This is the rear half of a toy robot's head, which turns on the torso and houses turning eyes and a squeaker. Datum: the ear axis, in the middle of the head, on the seam with the front half.

- Front half at the seam: 119.6 wide, from 40.6 above to 48 below, with a collar round the head button that rises to 44. It has a rebate for a lip, and bosses for 2.9 x 9.5 screws at 44 mm either side, 22 above and 24 below, ending 10 mm in front of the seam.
- Torso collar: bore 37 mm, lip 3 mm thick, top about 49 below. The head turns in it endlessly and must bear a 70 N pull.
- Neck brake: a leaf spring on the torso presses up under the head's neck flange with 5 to 6 N, at 15.8 mm radius and 55.2 below.
- Eye shaft on the ear axis: collars of 13 mm diameter, 10.1 to 12.8 either side, pushed up with 5 to 6 N.
- Eye drums on that shaft: 52 mm diameter, 13.2 to 37 either side, with hubs out to 41. They turn all the way round.
- Ears: 34.8 mm diameter, with 40 mm flanges inside, 52.6 to 54.6 out.
- Head button: 23 x 14, flange 27 x 18, top of flange 41.3 up, stroke 12.
- Squeaker: 25 mm diameter, base 17.5 up, nozzle 8 mm, with a reed whose collar ends 10.5 up; it needs air.
- 60,000 a year.

The moving pieces of this head are laid into the front and trapped by the back, so the back is one ABS moulding whose bearings, ribs and shelf all draw straight backward. The wall is 2.7 mm and the shell 33 mm deep.

At the neck it forms half of a 36.6 mm journal and of a 43 mm flange under the collar's lip. The flange overlaps the lip by 3 mm all round, ample for 70 N.

Two ribs reach over the seam and bear on the eye shaft's collars from above, so the spring's push does not go into the ears. A half shelf carries the squeaker, and a small bar below keeps the reed in its nozzle. Other ribs guide the button's flange down to ledges that end its stroke. Six small holes let air in and out.

Screw tubes run 10 mm past the seam to meet the front's bosses. A lip 1.2 mm thick and 1.5 high aligns the seam, with gaps at neck, ears and button.

The part in CadQuery (millimetres):

```python
"""Head back."""

import math
import cadquery as cq

FRONT, BACK = -1, 1
WALL = 2.7
DRAFT = 1.5
LIP_W, LIP_H = 1.2, 1.5
PLAY = 0.25
NECK_FIT = 0.2
CONE = 0.07  # slope of turned faces that lie along the draw
SHUT_OFF = 0.055  # slope of a face in whose window the mould's halves meet
HEAD_OUTLINE = [(0, -48), (23, -45.2), (37, -40.3), (48.5, -33.5), (56, -25.5), (59.1, -15), (59.8, 0), (59.1, 13), (56.3, 23), (50, 30.2), (39, 35.7), (22, 39.4), (0, 40.6)]
HEAD_CENTRE_Z = -2
HEAD_DEPTH, HEAD_FULL = 33, (4, 3.3)
NECK_R, NECK_Z, NECK_BLEND = 22.5, -49.3, 1.5
JOURNAL_R, JOURNAL_H, THROAT_R, NECK_FLANGE_R, NECK_FLANGE_H = 18.5, 3, 15, 21.5, 2.5
TRACK_R, TRACK_ROUND = 15.8, 0.8  # the neck's brake runs on a rounded crest under the flange
CROWN_ROWS, CROWN_BLEND = [(36, -18.2, 18.2, 13), (44.3, -16.8, 16.8, 11.7)], 1.5
EAR_R = 17.3
BUTTON_W = 23
BUTTON_D = 14
SHELL_SCREW = (2.9, 9.5, 5.5, 2.35)
WELL_FLOOR = 2.2
HEAD_SCREWS = [(x, z, -10) for x in (-44, 44) for z in (-24, 22)]
HEAD_GATE_X = 19.5
GATE_LAND = (3.6, 2.4)
SHAFT_R = 6.5
SHAFT_RIB_X = (10.7, 12.1)
EAR_FLANGE_R, EAR_FLANGE_X = 20, (52.6, 54.6)
BUTTON_TRAVEL, BUTTON_FLANGE, BUTTON_SEAT_Z = 12, 2, 41.3
SHELF_Z = 17.5
BELLOWS_R = 12.5
NOZZLE_R = 4
NOZZLE_L = 6
REED_COLLAR = 1
VENTS = [(5 * math.cos(k * math.pi / 3), 5 * math.sin(k * math.pi / 3) - 2) for k in range(6)]
NECK_FOOT_Z = NECK_Z - JOURNAL_H - NECK_FLANGE_H - CONE * (NECK_FLANGE_R - TRACK_R)
HEAD_LIP_GAPS = [(-27, 27, -60, -30), (-19, 19, 30, 50), (-70, 70, -22, 22)]


def block(x0, x1, y0, y1, z0, z1):
    box = cq.Workplane("XY").box(abs(x1 - x0), abs(y1 - y0), abs(z1 - z0), centered=False)
    return box.translate((min(x0, x1), min(y0, y1), min(z0, z1)))


def half(shape, side):
    """What lies on one side of the parting."""
    return shape.cut(block(-200, 200, 0, -side * 200, -200, 200))


def rib(x0, x1, z0, z1, root, tip):
    """A rib that has its outline at the tip and thickens toward the root."""
    width, height = abs(x1 - x0), abs(z1 - z0)
    more = 2 * abs(root - tip) * math.tan(math.radians(0.6))
    return (
        cq.Workplane("XZ", origin=((x0 + x1) / 2, tip, (z0 + z1) / 2))
        .rect(width, height)
        .workplane(offset=tip - root)
        .rect(width + more, height + more)
        .loft(ruled=True)
    )


def half_turned(profile, corner=None, r=0):
    """The back half of a body of revolution from corners (radius, z), one of them rounded."""
    sketch = cq.Sketch().polygon([*profile, profile[0]])
    if corner:
        sketch = sketch.vertices(cq.selectors.NearestToPointSelector((*corner, 0))).fillet(r).reset()
    return cq.Workplane("XZ").placeSketch(sketch).revolve(180, (0, 0, 0), (0, 1, 0))


def turned(profile, x, z):
    """A body of revolution along y from corners (radius, y)."""
    return (
        cq.Workplane("YZ", origin=(x, 0, z))
        .polyline([(y, r) for r, y in profile])
        .close()
        .revolve(360, (0, 0, 0), (1, 0, 0))
    )


def peg(r, start, end, x, z, draft=0.7):
    """A round boss or hole, r at start, that widens toward end."""
    return turned([(0, start), (r, start), (r + abs(end - start) * math.tan(math.radians(draft)), end), (0, end)], x, z)


def quarter(a, b, full, steps, last=0.0):
    """Points (u, v) at even steps on a full oval from (a, 0) to u = last x a, with draft, after one point beyond the parting."""
    lean = math.tan(math.radians(DRAFT))
    top = math.acos(last ** (full[0] / 2))
    fine = []
    for k in range(601):
        t = top * (1 - math.cos(math.pi * k / 600)) / 2
        u, v = abs(math.cos(t)) ** (2 / full[0]), math.sin(t) ** (2 / full[1])
        fine.append(cq.Vector(u * (a - lean * b * v), b * v, 0))
    run = [0]
    for p, q in zip(fine, fine[1:]):
        run.append(run[-1] + (q - p).Length)
    step = run[-1] / steps
    points = [fine[0]]
    for k in range(1, steps):
        i = sum(length <= k * step for length in run) - 1
        points.append(fine[i] + (fine[i + 1] - fine[i]) * ((k * step - run[i]) / (run[i + 1] - run[i])))
    points.append(fine[-1])
    return [(points[1].x + 2 * lean * step, -points[1].y), *((p.x, p.y) for p in points)]


def head_body(wall=0.0):
    """Half a cushion: its outline at the parting shrinks toward the centre as it rises to depth."""
    curve = cq.Edge.makeSpline(
        [cq.Vector(u, v - HEAD_CENTRE_Z, 0) for u, v in HEAD_OUTLINE],
        tangents=[cq.Vector(1, 0, 0), cq.Vector(-1, 0, 0)],
    )
    rim = []
    for k in range(21):
        along = curve.tangentAt(k / 20)
        rim.append(curve.positionAt(k / 20) + cq.Vector(-along.y, along.x, 0) * wall)
    rim += [cq.Vector(-p.x, p.y, 0) for p in rim[-2:0:-1]]
    reach = min(p.Length for p in rim)
    rings = []
    for u, v in quarter(reach, HEAD_DEPTH - wall, HEAD_FULL, 11, 0.12):
        spots = [cq.Vector(p.x * u / reach, v, HEAD_CENTRE_Z + p.y * u / reach) for p in rim]
        rings.append(cq.Wire.assembleEdges([cq.Edge.makeSpline(spots, periodic=True, parameters=list(range(41)))]))
    return half(cq.Workplane(obj=cq.Solid.makeLoft(rings)), BACK)


def crown():
    """The collar round the button."""
    rings = []
    for z, x0, x1, depth in CROWN_ROWS:
        flank = quarter((x1 - x0) / 2, depth, (3.4, 3.4), 8)
        spots = [cq.Vector((x0 + x1) / 2 + u, v, z) for u, v in [*flank, *((-u, v) for u, v in flank[-2::-1])]]
        rings.append(cq.Wire.assembleEdges([
            cq.Edge.makeSpline(spots, parameters=list(range(len(spots)))),
            cq.Edge.makeLine(spots[-1], spots[0]),
        ]))
    top = cq.Plane((0, 0, CROWN_ROWS[-1][0] - 0.05), (1, 0, 0), (0, SHUT_OFF, 1))
    return (
        half(cq.Workplane(obj=cq.Solid.makeLoft(rings)), BACK)
        .cut(cq.Workplane(top).rect(100, 100).extrude(20))
        .faces(">Z")
        .edges("not %LINE")
        .fillet(2)
    )


def tube(x, z, y):
    return peg(SHELL_SCREW[2] / 2 + 2, y, 60, x, z)


def well(x, z, y):
    """A screw's way in from the back."""
    r, hole = SHELL_SCREW[2] / 2 + 0.3, SHELL_SCREW[0] / 2 + 0.15
    return turned([(0, y), (hole, y), (hole, y + WELL_FLOOR), (r, y + WELL_FLOOR), (r + 0.6, y + 52), (0, y + 52)], x, z)


def lip():
    """The back's tongue along the inner half of the wall; gaps are left at the bearings."""
    outer, inner = (
        cq.Workplane(obj=cq.Solid.extrudeLinear(head_body(wall).faces("<Y").val(), cq.Vector(0, -LIP_H, 0)))
        for wall in (WALL - LIP_W - 0.1, WALL - 0.1)
    )
    strip = outer.cut(inner)
    for x0, x1, z0, z1 in HEAD_LIP_GAPS:
        strip = strip.cut(block(x0, x1, -5, 5, z0, z1))
    return strip


def shaft_ribs():
    """They reach from the back over the eye shaft's collars, and their noses press it down onto the leaf."""
    nose = (
        cq.Workplane("YZ")
        .polyline([(-0.5, SHAFT_R - 0.1), (-4, SHAFT_R + 1.1), (-4, SHAFT_R - 0.1)])
        .close()
        .extrude(20, both=True)
    )
    return [rib(way * SHAFT_RIB_X[0], way * SHAFT_RIB_X[1], SHAFT_R + 0.06, SHAFT_R + 8, 36, -3.5).cut(nose) for way in (1, -1)]


def head_skin():
    foot = NECK_Z - JOURNAL_H
    shoulder = (NECK_R, NECK_Z + 0.5)
    neck = [(0, -38), (NECK_R, -38), shoulder, (JOURNAL_R - NECK_FIT, NECK_Z + 0.2), (JOURNAL_R - NECK_FIT, foot), (NECK_FLANGE_R, foot - 0.25),
            (NECK_FLANGE_R, foot - NECK_FLANGE_H), (0, NECK_FOOT_Z - CONE * TRACK_R)]
    return (
        head_body()
        .union(crown())
        .edges(cq.selectors.BoxSelector((-25, 0.1, 38), (25, 20, 41)))
        .fillet(CROWN_BLEND)
        .union(half_turned(neck, shoulder, 0.8))
        .edges(cq.selectors.BoxSelector((-23, 0.1, -47), (23, 23, -42)))
        .fillet(NECK_BLEND)
        .union(block(HEAD_GATE_X - GATE_LAND[0] / 2, HEAD_GATE_X + GATE_LAND[0] / 2, 0, GATE_LAND[1], NECK_FOOT_Z, NECK_FOOT_Z + 1))
    )


def head_room():
    """The hollow of the half, with its bearings, guides and bosses."""
    flange = (BUTTON_W / 2 + BUTTON_FLANGE, BUTTON_D / 2 + BUTTON_FLANGE)
    crest = (THROAT_R, NECK_FOOT_Z + CONE * (TRACK_R - THROAT_R))
    throat = [(0, -34), (NECK_R - WALL, -34), (NECK_R - WALL, NECK_Z + WALL + 0.3), (THROAT_R, NECK_Z + WALL),
              crest, (TRACK_R, NECK_FOOT_Z), (TRACK_R, -62), (0, -62)]
    bearing = [(0, 45), (EAR_FLANGE_R + 0.5, 45), (EAR_FLANGE_R + 0.5, EAR_FLANGE_X[1] + 0.05), (EAR_R + 0.45, EAR_FLANGE_X[1] + 0.25), (EAR_R + 0.45, 63), (0, 63)]
    stop_z, ledge = BUTTON_SEAT_Z - BUTTON_FLANGE - BUTTON_TRAVEL, SHELF_Z - NOZZLE_L - REED_COLLAR - 0.2

    room = head_body(WALL).union(half_turned(throat, crest, TRACK_ROUND))
    for way in (1, -1):  # for the ears
        room = room.union(
            cq.Workplane("XZ")
            .polyline([(way * x, r) for r, x in bearing])
            .close()
            .revolve(180, (0, 0, 0), (-1, 0, 0))
        )
    room = (
        room
        .union(rib(-flange[0] - PLAY, flange[0] + PLAY, 33, BUTTON_SEAT_Z - 0.05, 0, flange[1] + PLAY))  # for the button's flange
        .union(rib(-BUTTON_W / 2 - PLAY, BUTTON_W / 2 + PLAY, 35, 48, 0, BUTTON_D / 2 + PLAY))
        .union(half_turned([(0, 30), (10.8, 30), (10.8, 38.3), (0, 39)]))  # for the bellows' top fold
    )
    for way in (1, -1):  # ribs guide the flange at its corners, down to ledges that stop it
        x = flange[0] + PLAY + 0.2
        room = (
            room
            .cut(rib(way * 9.7, way * 11.3, stop_z - 1.1, 46, 36, flange[1] + PLAY + 0.05))
            .cut(rib(way * x, way * (x + 1.6), stop_z - 0.5, 46, 36, 1))
            .cut(rib(way * 10.4, way * (x + 1), stop_z - 1.6, stop_z, 36, flange[1] - 1.2))
        )
    shelf = (  # half of the bellows' shelf, with a gusset
        rib(-7, 7, SHELF_Z - 1.9, SHELF_Z - 0.1, 36, 0)
        .union(rib(-0.7, 0.7, SHELF_Z - 1, SHELF_Z + 6, 36, BELLOWS_R + 0.6))
        .cut(cq.Workplane("XY").circle(NOZZLE_R + 0.3).extrude(25, both=True))
    )
    room = room.cut(shelf)
    for body in shaft_ribs():
        room = room.cut(body)
    for x, z in VENTS:
        room = room.union(peg(1.2, 36, 28, x, z, 1))
    room = room.cut(rib(-2.5, 2.5, ledge - 1.4, ledge, 36, 1.8))  # keeps the reed in the nozzle
    for screw in HEAD_SCREWS:
        room = room.cut(tube(*screw))
    return room


shell = head_skin().cut(head_room()).union(lip())
# all that reaches over the parting
for body in [*(tube(*screw) for screw in HEAD_SCREWS), *shaft_ribs()]:
    shell = shell.union(half(body, FRONT))
for screw in HEAD_SCREWS:
    shell = shell.cut(well(*screw))

result = shell
```
